This piece stores loose coins above a pocketed disc and comes off by hand for service. Datum: middle of a 121 mm square deck, x down its 25° slope, z square to it; mm.

- Four fixed studs at x -55 and 46, y ±51.5: necks 5, heads 9.5, undersides at z 3.7.
- The disc, radius 44, turns about x -4, y 10 with its rim at z -0.5. It must not lift.
- A lock bolt stands behind the high edge, 60.7 level from the middle.
- Two level contacts: plates 19 x 10 x 1, centred at y 2.5 and 17.5 on the low side, with upright 4 x 1 blades at y -4 and 11, 50 to 54 level from the middle.
- 600 brass coins, 18 x 1.7, must slide down to the disc. Allow 45 N of coins and a 100 N pull up or uphill.
- Room: 145 square, 88 above the datum.
- 50,000 a year, 0 to 50 °C.

A square bowl uses the room best: 125 mm outside, 130 mm at the rim, in ABS with 2.5 mm walls. It is moulded upright, with two side slides for the gap above the flange.

The throat has a 43 mm radius, so it overlaps the disc's rim by 1 mm and keeps it down. The low side is a flat that falls 27.5 degrees, where coins slide at any friction below 0.52. The contacts lie in beds in that flat, and their blades pass through bosses underneath.

Keyholes let the cup go without tools: 10.5 mm openings over the heads, then 5.2 mm slots, with a 9 mm slide uphill. They are cut straight down, in the mould's direction. The flange is 3.9 mm thick at its crown and falls 0.6 degrees to both sides, as draft for the slides. That leaves 0.2 to 0.4 mm under the stud heads.

The model, in CadQuery:

```python
"""Cup, drawn upright: z is plumb, x is level toward the low side, and the origin lies 87 mm below the deck's middle. DECK is the brief's datum."""

from math import cos, hypot, radians, sin, tan
import cadquery as cq

WALL, DRAFT, LEAST_DRAFT = 2.5, 1, 0.55
PLAY, PRESS, KNURL_PRESS = 0.2, 0.08, 0.04
BODY = 121
CORNER = 5
SLOPE = 25
DECK_Z = 87
STUDS = [(x, y) for x in (-55, 46) for y in (-51.5, 51.5)]
STUD_NECK = 5
STUD_H = 3.7
KEYHOLE_D, KEYHOLE_RUN, KEYHOLE_END = 10.5, 9, 0.3
DISC_X, DISC_Y = -4, 10
CUP, RIM, RIM_H, HEIGHT, FLANGE, FLANGE_T = 125, 130, 5, 155.5, 120.6, 3.9
CROWN = 0.6  # the flange's top falls to both sides, as draft for the slides
THROAT_R, FOOT_R, FOOT_AT = 43, 46.5, (12, DISC_Y)
FUNNEL = [(0.9, 1.2), (2, 1.05), (4.5, 0.7), (5.5, 0.3), (6.5, 0.12), (7.2, 0.1), (7.5, 0.1), (7.2, 0.16), (6.5, 0.31), (5.5, 0.42), (4.5, 0.87), (2, 1.08)]
CUP_SLOT_AT, CUP_SLOT = (-43.5, 4), (10, 6.5)
RAMP_X, RAMP_Z, RAMP_SLOPE = 42, 76, 27.5  # a flat in the funnel's low side, steeper than coins can lie on
CONTACT_YS = (DISC_Y - 7.5, DISC_Y + 7.5)
CONTACT_L = 19
CONTACT_W = 10
CONTACT_T = 1
CONTACT_SUNK = 0.7
BLADE_X = 50
BLADE_W = 4
BLADE_BOSS_Z = 74
DECK = cq.Location((0, 0, DECK_Z), (0, 1, 0), SLOPE)
AXIS = DECK * cq.Location((DISC_X, DISC_Y, 0))
RAMP = cq.Location((RAMP_X, 0, RAMP_Z), (0, 1, 0), -RAMP_SLOPE)
CONTACT = RAMP * cq.Location((0, 0, -CONTACT_SUNK))


def polar(r, angle):
    return r * cos(radians(angle)), r * sin(radians(angle))


def point(frame, x, y, z=0):
    return (frame * cq.Location((x, y, z))).toTuple()[0]


def post(at, d, z0, z1):
    """A round boss, d across at z0, that narrows by the draft toward z1."""
    h = z1 - z0
    return cq.Solid.makeCone(d / 2, d / 2 - h * tan(radians(DRAFT)), h, cq.Vector(*at, z0))


def throat(r, z0, z1):
    """A cylinder about the throat's axis, from z0 to z1 along it."""
    return cq.Solid.makeCylinder(r, z1 - z0, cq.Vector(0, 0, z0)).moved(AXIS)


def drafted(sketch, z0, z1, draft=DRAFT):
    """Draws the sketch out from z0 to z1, narrowing by the draft."""
    shape = sketch.extrude(abs(z1 - z0), taper=draft)
    if z1 < z0:
        shape = shape.mirror("XY")
    return shape.translate((0, 0, z0))


def rounded(size, r):
    """A square with round corners."""
    return cq.Workplane().placeSketch(cq.Sketch().rect(size, size).vertices().fillet(r))


def block(x0, x1, y0, y1, z0, z1, draft=0):
    sketch = cq.Workplane().center((x0 + x1) / 2, (y0 + y1) / 2).rect(x1 - x0, y1 - y0)
    return drafted(sketch, z0, z1, draft)


def above(frame):
    """All the space that the part can fill above the frame's XY plane."""
    return cq.Workplane().box(500, 500, 300, centered=(True, True, False)).val().moved(frame)


def upright(frame, x, y, length, width, rise):
    """A rectangle in the frame, drawn straight up."""
    wire = cq.Workplane().center(x, y).rect(length, width).val().moved(frame)
    return cq.Solid.extrudeLinear(cq.Face.makeFromWires(wire), cq.Vector(0, 0, rise))


CONTACT_LEAN = CONTACT_T * tan(radians(RAMP_SLOPE))  # a plate's low end leans out so far in its upright bed
BLADE_YS = [y - CONTACT_W / 2 - 1.5 * CONTACT_T for y in CONTACT_YS]
BLADE_ROOT = (BLADE_X - point(CONTACT, 0, 0, -CONTACT_T)[0]) / cos(radians(RAMP_SLOPE))
BLADE_ROOT_W = BLADE_W / cos(radians(RAMP_SLOPE))


def under_funnel(lift):
    """All that lies under the funnel's outer face, or under a face lift above it."""
    def ring(r):
        points = [
            cq.Vector(*polar(r, 30 * k), z + rise * (r - THROAT_R - WALL) + lift * hypot(1, rise))
            for k, (z, rise) in enumerate(FUNNEL)
        ]
        return cq.Edge.makeSpline(points, periodic=True, parameters=list(range(len(points) + 1)))

    face = cq.Face.makeRuledSurface(ring(THROAT_R - 2), ring(130))
    return cq.Solid.extrudeLinear(face, cq.Vector(0, 0, -250)).moved(AXIS)


def bowl(inset):
    """The square bowl with its funnel bottom, inset from the cup's outer faces."""
    solid = drafted(rounded(CUP - 2 * inset, CORNER - 1 - inset), HEIGHT, 60, LEAST_DRAFT)
    return solid.cut(under_funnel(inset))


def crown():
    """The flange's section, drawn out down the slope."""
    fall = tan(radians(CROWN))
    plate = (
        cq.Workplane("YZ")
        .polyline([
            (-BODY, 0),
            (BODY, 0),
            (BODY, FLANGE_T - (BODY - DISC_Y) * fall),
            (DISC_Y, FLANGE_T),
            (-BODY, FLANGE_T - (BODY + DISC_Y) * fall),
        ])
        .close()
        .extrude(BODY, both=True)
    )
    return cq.Workplane(obj=plate.val().moved(DECK))


# keyholes, cut straight down
necks = [(point(DECK, x, y)[0] + 2.5 + KEYHOLE_END, y) for x, y in STUDS]
heads = [(point(DECK, x + KEYHOLE_RUN, y, STUD_H + 1)[0], y) for x, y in STUDS]
flange = (
    crown()
    .intersect(drafted(rounded(FLANGE, CORNER), 50, 130, draft=0))
    .cut(cq.Workplane(origin=(0, 0, 50)).pushPoints(necks).slot2D(5 + STUD_NECK + PLAY, STUD_NECK + PLAY).extrude(80))
    .cut(cq.Workplane(origin=(0, 0, 50)).pushPoints(heads).circle(KEYHOLE_D / 2).extrude(80))
)

# the foot is cored out from below
hollow = (
    cq.Workplane(obj=post(FOOT_AT, 2 * (FOOT_R - WALL), 55, 100))
    .cut(throat(THROAT_R + WALL, -30, 40))
    .intersect(above(cq.Location(cq.Plane((14, 0, DECK_Z), (0, 1, 0), (1, 0, -0.03)))))
    .intersect(under_funnel(0))
)
for y in BLADE_YS:  # a boss round each contact's blade
    hollow = hollow.cut(
        block(BLADE_X - 2, BODY / 2, y - 2.3, y + 2.3, BLADE_BOSS_Z + 9, BLADE_BOSS_Z, DRAFT)
    ).union(
        block(BLADE_X - 1, BLADE_X + BLADE_W + 0.6, y - 1.5, y + 1.5, 55, BLADE_BOSS_Z, LEAST_DRAFT)
    )

slot = (
    drafted(cq.Workplane().center(*CUP_SLOT_AT).slot2D(*CUP_SLOT), 135, 105)
    .intersect(above(DECK * cq.Location((0, 0, FLANGE_T + 1))))
    .cut(throat(THROAT_R + 1.5, 0, 30))  # the throat's wall stays whole
)

cup = (
    cq.Workplane(obj=post(FOOT_AT, 2 * FOOT_R, 55, 110))
    .union(throat(THROAT_R + WALL, 0, 14))
    .union(bowl(0))
    .intersect(above(DECK * cq.Location((0, 0, 1))))
    .union(flange)
    .union(drafted(rounded(RIM, CORNER + 1), HEIGHT, HEIGHT - RIM_H))
    .cut(bowl(WALL).intersect(above(RAMP)))
    # rebate for an extension
    .cut(drafted(rounded(RIM - 2 * WALL, CORNER + 1 - WALL), HEIGHT, HEIGHT - WALL))
    .cut(throat(THROAT_R, -60, 30))
    .cut(hollow)
    .cut(slot)
)

# beds for the contacts' plates and their bends
half = (CONTACT_T - KNURL_PRESS) / 2
for y, blade in zip(CONTACT_YS, BLADE_YS):
    plate = upright(
        CONTACT,
        (CONTACT_L - CONTACT_LEAN) / 2, y,
        CONTACT_L + CONTACT_LEAN + PLAY, CONTACT_W + PLAY,
        4,
    )
    bend = upright(
        CONTACT * cq.Location((0, 0, -CONTACT_T)),
        BLADE_ROOT - 1.2 + (BLADE_ROOT_W + 1.4) / 2, blade + CONTACT_T / 2,
        BLADE_ROOT_W + 1.4, 2 * CONTACT_T + 2 * PLAY,
        5,
    )
    cup = cup.cut(plate).cut(bend).cut(
        block(BLADE_X + PRESS / 2, BLADE_X + BLADE_W - PRESS / 2, blade - half, blade + half, BLADE_BOSS_Z, RAMP_Z + 6)
    )

result = cup
```
